- A plastic hood sits on a steel tub and has to come off for service. This piece stays in the hood and takes one of its fixing screws.
- Datum: the tub wall's inner face, and the tub's rim as height zero.
- The tub wall is 6 mm thick. An M8 x 16 screw comes through it from outside, 16 mm below the rim.
- The hood's inner face starts 0.6 mm above the rim, 1.8 mm outside the datum face, and leans inward by 3° going up. The piece is bonded to it.
- At some places it passes a notch in a flange inside the rim, 48 mm long and 13 mm deep from the wall.
- At the others a bulkhead is welded to the wall's inner face. Its near side stands 15 mm along the wall from the screw's axis, and its top is 6 mm below the rim.
- Loads are hand forces and knocks on the hood, in wet and dusty conditions.
- 480 a year.

Every face that matters here runs the same way along the wall, so the piece is a constant section: extruded 6063-T6 strip, sawn to 26 mm. It needs no coating for the wet.

The lower part is 10 mm thick and lies against the tub wall. The screw has 16 - 6 = 10 mm left past the wall, so it uses the whole thread. Above the rim the section steps out by 1.7 mm and then leans in by 3°, so it meets the hood with a thin, even layer of adhesive. That bonding face is 20 mm high and 26 mm long, and the hood covers all but its lowest 0.6 mm.

The step stands over the tub's rim, so the tab also sets the hood's height while the screws go in. At 10 by 26 mm it drops through the 13 by 48 mm notch with room for a hood that is slightly off size.

Beside the bulkhead there is far less room: 15 - 13 = 2 mm at one end. A 6 mm fillet in that corner would stand 4 mm in the tab's way, so on that side the bulkhead's weld to the wall must stop 32 mm below the rim, 2 mm under the tab's foot.

The model, in CadQuery:

```python
"""Hood tab. Bonded inside the hood's skirt; it reaches down into the tub.
x points outward, and the tub wall's inner face is x = 244; y points up, and the rim is y = 252; z runs along the wall from the screw's axis."""

import math
import cadquery as cq

TUB_Y = 250
TUB_T = 6
RIM_Z = 252
TUB_IN = TUB_Y - TUB_T
HOOD_SCREWS = [(-692, 236), (-1255, 236)]
HOOD_WALL = 4.2
HOOD_DRAFT = 3

TAB_FOOT, TAB_FACE = HOOD_SCREWS[0][1] - 14, TUB_Y - HOOD_WALL - 0.1
HOOD_TAB = [(TUB_IN - 10, TAB_FOOT), (TUB_IN, TAB_FOOT), (TUB_IN, RIM_Z), (TAB_FACE, RIM_Z),
            (TAB_FACE - 20 * math.tan(math.radians(HOOD_DRAFT)), RIM_Z + 20), (TUB_IN - 10, RIM_Z + 20)]

result = (
    cq.Workplane("XY")
    .polyline(HOOD_TAB)
    .close()
    .extrude(13, both=True)
    .copyWorkplane(cq.Workplane("YZ", origin=(TUB_IN, HOOD_SCREWS[0][1], 0)))
    .circle(8 / 2)
    .cutBlind(-10)
)
```
